A robot's thumb is a hollow body split lengthwise, so that its drive can be closed in. Design the half on the −x side. Datum: root pivot axis, split plane x = 0, −y the gripping side, z toward the tip.

What it meets:
- Root yoke, 21.7 mm wide over its bush flanges, on a 3 mm pin at (0, 0). A heel on the yoke, y 4.5 to 8.2, stops the thumb's back wall at z = 6.5.
- Drive housing, 17 mm wide, which swings inside the root.
- Nut with 3 mm trunnions at (−2.7, 44.3): shoulders 6.9 mm and ends 9.6 mm from the split. It pulls 84 N on this half, 99 N peak.
- Tip joint, 13.7 mm wide over flanges, on a 3 mm pin at (0, 62).
- A rubber pad bonded across both halves in front, z 20 to 52.5, 18 mm wide narrowing to 11.8.
- The tip carries 1.5 kg.

Visible, knocked in use, opened for repair. 150 a year.

Splitting the thumb opens its inside to the cutter, so each half is milled from 6061-T6 in plain steps from the split face, then tumbled and polished.

The steps follow what lies inside. The root is cut 11 mm deep for the yoke, which leaves 0.3 mm of play over the whole thumb and a cheek of 2.2 mm. Next come 8.6 mm for the drive housing and 7 mm for the nut and the tip joint. The outside narrows from 13.2 mm at the root to 9 mm at the tip joint.

At the trunnion about 3 mm of wall is left. The peak load presses there with 99 / (2.97 × 2.3) = 14 MPa, so the aluminium needs no bush.

Two M1.6 screws hold the halves together, with heads sunk in this one. The root screw crosses the hollow, so a post 3.2 mm thick carries it to the split. The back wall ends at z = 6.5 and is the stop. There is also a 1.8 mm hole in the flank.

The model, in build123d:

```python
"""Thumb near half."""

import math
from build123d import *

PRESS = 0.02
PIVOT_D = 3
PITCH = {1.6: 0.35, 2: 0.4, 2.5: 0.45, 3: 0.5, 4: 0.7, 8: 1, 10: 0.5, 11: 0.5}
CLEAR = {1.6: 1.8, 2: 2.2, 2.5: 2.7, 3: 3.2}
THUMB_L = 62
TRUNNION = (-2.7, 44.3)
THUMB_STOP = (4.5, 8.2, 6.5)
THUMB_W = 26.4
THUMB_ROWS = [(-10, THUMB_W, 8.2), (0, THUMB_W, 8.2), (10, THUMB_W, 8.2), (20, 25.3, 8.2), (30, 23.2, 8.1), (40, 20.9, 7.8), (50, 19, 7.3), (60, 18.1, 6.9), (70, 18, 6.8)]  # z, width, back
THUMB_FRONT, THUMB_SLOPE = -24, 0.27  # the palm side at the pivot, and its rise a millimetre
THUMB_FLANK_HOLE = (1.4, 29.5)
THUMB_MOUTH = 19.5
THUMB_SCREWS = [(1.4, 18), (-6.7, 51)]
LOW, HIGH = (Align.CENTER, Align.CENTER, Align.MIN), (Align.CENTER, Align.CENTER, Align.MAX)
X = Vector(1, 0, 0)


def belt(circles):
    """A face whose outline runs anticlockwise round circles (x, y, radius), like a belt; a negative radius is a hollow."""
    runs = []
    for (x0, y0, r0), (x1, y1, r1) in zip(circles, circles[1:] + circles[:1]):
        way = math.atan2(y1 - y0, x1 - x0) + math.asin((r0 - r1) / math.hypot(x1 - x0, y1 - y0))
        out = Vector(math.sin(way), -math.cos(way))
        runs.append((Vector(x0, y0) + out * r0, Vector(x1, y1) + out * r1))
    edges = []
    for (a, b), (c, _) in zip(runs, runs[1:] + runs[:1]):
        edges.append(Edge.make_line(a, b))
        if (c - b).length > 1e-6:
            edges.append(Edge.make_tangent_arc(b, b - a, c))
    return Face(Wire(edges))


def rounded(corners):
    """A face from anticlockwise corners (x, y, radius)."""
    circles = []
    for a, (x, y, r), b in zip(corners[-1:] + corners, corners, corners[1:] + corners[:1]):
        back, on = (Vector(*a[:2]) - Vector(x, y)).normalized(), (Vector(*b[:2]) - Vector(x, y)).normalized()
        centre = Vector(x, y) + (back + on).normalized() * (r / math.sin(math.radians(back.get_angle(on)) / 2))
        circles.append((centre.X, centre.Y, math.copysign(r, on.cross(back).Z)))
    return belt(circles)


def patch(x, y, r=0):
    """A rectangle from x[0] to x[1] and y[0] to y[1]."""
    return rounded([(x[0], y[0], r), (x[1], y[0], r), (x[1], y[1], r), (x[0], y[1], r)])


def across(face, x0, x1, mode=Mode.ADD):
    """A side view (y, z), drawn out from x0 to x1."""
    extrude(Plane.YZ.offset(x0) * face, x1 - x0, dir=X, mode=mode)


def hole(at, way, d, depth, mouth=0, point=False):
    """A hole from `at` along `way`. mouth: the diameter of a 90 degree countersink; point: it ends in the drill's cone."""
    with Locations(Plane(at, z_dir=way)):
        Cylinder(d / 2, depth, align=LOW, mode=Mode.SUBTRACT)
        if mouth:
            Cone(mouth / 2, d / 2, (mouth - d) / 2, align=LOW, mode=Mode.SUBTRACT)
        if point:
            with Locations((0, 0, depth)):
                Cone(d / 2, 0, 0.3 * d, align=LOW, mode=Mode.SUBTRACT)


def tapped(at, way, m, depth, point=True):
    """A blind thread, with the tap drill two pitches deeper."""
    hole(at, way, m, depth)
    hole(at, way, m - PITCH[m], depth + 2 * PITCH[m], point=point)


def thumb_front(z):
    return THUMB_FRONT + THUMB_SLOPE * z


side = -1

cut = lambda face, depth: across(face, *sorted((0, side * depth)), Mode.SUBTRACT)
with BuildPart() as half:
    loft([Plane.XY.offset(z) * patch((-w / 2, w / 2), (thumb_front(z), back), 3.5) for z, w, back in THUMB_ROWS])
    across(belt([(0, 0, 9), (9, 52, 0), (1.2, THUMB_L, 5.3), (-10.5, 53, 0), (-19.4, THUMB_MOUTH, 0), (-10.5, 3.5, 4)]), *sorted((0, side * 15)), Mode.INTERSECT)
    cut(rounded([(-30, -15, 0), (15, -15, 0), (15, THUMB_STOP[2], 0), (6.8, THUMB_STOP[2], 0), (6.8, 14, 2.5), (-6, 14, 2.5), (-8, 17, 2.5), (-30, 17, 0)]), 11)
    cut(rounded([(-24, 10, 0), (6.8, 10, 0), (6.7, 34, 2.5), (-13, 34, 2.5), (-17.8, THUMB_MOUTH, 0), (-24, THUMB_MOUTH, 0)]), 8.6)
    cut(rounded([(-12, 28, 0), (6.5, 28, 0), (5.6, 55, 0), (12, 55, 0), (12, 72, 0), (-14, 72, 0), (-14, 54, 0), (-4.3, 54, 0), (-5, 48.4, 1.7), (-9.1, 48.4, 1.7), (-13, 34, 0)]), 7)
    cut(rounded([(-14.5, 15, 2.5), (-2.5, 12, 0), (-2.5, 29, 2.5), (-11.5, 29, 2.5)]), 10.2)
    with Locations(Plane.YZ), Locations(THUMB_SCREWS[0]):
        Cylinder(1.6, 9, align=LOW if side > 0 else HIGH)
    for y, z, d in ((0, 0, PIVOT_D), (0, THUMB_L, PIVOT_D - PRESS), (*TRUNNION, PIVOT_D)):
        hole((0, y, z), X * side, d, 15)
    for y, z in THUMB_SCREWS:
        if side > 0:
            tapped((0, y, z), X, 1.6, 4.8)
        else:
            hole((0, y, z), -X, CLEAR[1.6], 15)
            hole((-(10 if z < 30 else 6), y, z), -X, 3.3, 8)
    if side < 0:
        hole((0, *THUMB_FLANK_HOLE), -X, CLEAR[1.6], 15)

result = half.part
```
